Four clamps hold a plug-in switch unit to its overhead duct, so we need 8,000 a year. Each sits on a 6 mm bolt that stands out of the unit's rear wall.

From the bolt's axis and the wall: the duct's edge passes 8 to 9 mm away. Its lip is 10 high and fills the first 24 mm from the wall; the clamp pulls on the lip's back. The nut is tightened to 2.5 Nm, about 2,080 N in the bolt. Loosened, the clamp must slide clear of the duct without coming off. A spring round the bolt, 12 mm outside, then presses it against the nut.

At two of the four places a live contact comes near: its corner lies 19 mm from the bolt along the duct and 24 toward the duct's middle. Keep 12.7 mm of air to it. One design has to fit all four places. Indoor use.

The clamp is a bent strap: a heel on the wall, a toe behind the lip, and the bolt between them. At 8,000 a year a small blanking tool pays, so it is pierced and blanked from 3 mm S355, then bent and zinc plated.

The toe reaches 17 mm from the bolt, which gives 8 to 9 mm of grip. It presses with 2,080 x 10.5 / (10.5 + 12.5) = 950 N. Beside the slot the strap then bears 950 x 12.5 / (25.4 x 3² / 6) = 312 MPa, which S235 would not stand.

The 6.6 mm slot lets the clamp slide back just over 9 mm, clear of the duct. It runs on through the bend; ended at the bolt, it would stop under 3 mm from the bend and be pulled out of shape.

Both corners of the toe are cut back by 12 mm. A square corner would come within 8 mm of the live contact; this one keeps over 15. Being symmetrical, it fits all four places.

The part in build123d (millimetres):

```python
"""Hanger. A strap clamp about its bolt: the heel stands on the rear wall, and the nut draws the toe onto the back of the duct's lip. Loosened, it slides clear, and its spring keeps it there."""

from math import radians, tan
from build123d import *

PLATE = 3
LIP = 24
TOE_TAPER = 12
HANGER_W = 32
HANGER_STUD = 8
HANGER_HEEL = 12
LIP_GRIP = 9


def strip(path, t, r):
    """The section of a bent strip about its middle line; r: the inside radius, or one for each bend."""
    at, *corners = map(Vector, path)
    with BuildSketch() as section:
        with BuildLine(mode=Mode.PRIVATE) as middle:
            for corner, onward, inside in zip(corners, corners[1:], r if isinstance(r, list) else [r] * len(path)):
                into, out = (corner - at).normalized(), (onward - corner).normalized()
                setback = (inside + t / 2) * tan(radians(into.get_angle(out)) / 2)
                Line(at, corner - into * setback)
                at = corner + out * setback
                TangentArc(corner - into * setback, at, tangent=into)
            Line(at, corners[-1])
        for side in (Side.LEFT, Side.RIGHT):
            make_face(middle.wire().offset_2d(t / 2, side=side).edges())
    return section.sketch


heel, level = HANGER_HEEL - PLATE / 2, LIP + PLATE / 2
with BuildPart() as hanger:
    with BuildSketch(Plane.YZ):
        add(strip([(-HANGER_STUD - LIP_GRIP, level), (heel, level), (heel, 0)], PLATE, PLATE))
    extrude(amount=HANGER_W / 2, both=True)
    chamfer(edges().filter_by(Axis.Z).group_by(Axis.Y)[0], TOE_TAPER)
    fillet(edges().filter_by(Axis.Z).sort_by(Axis.Y)[:4] + edges().filter_by(Axis.Y).group_by(Axis.Z)[0], 3)
    with BuildSketch(Plane.XY.offset(LIP - 2 * PLATE)):  # the slot runs through the bend
        with Locations((0, (HANGER_HEEL - LIP_GRIP) / 2)):
            SlotCenterToCenter(HANGER_HEEL + LIP_GRIP, 6.6, rotation=90)
    extrude(amount=3 * PLATE, mode=Mode.SUBTRACT)
    fillet(edges(Select.LAST).filter_by(Axis.Y).group_by(Axis.Z)[0], 1.5)

result = hanger.part
```
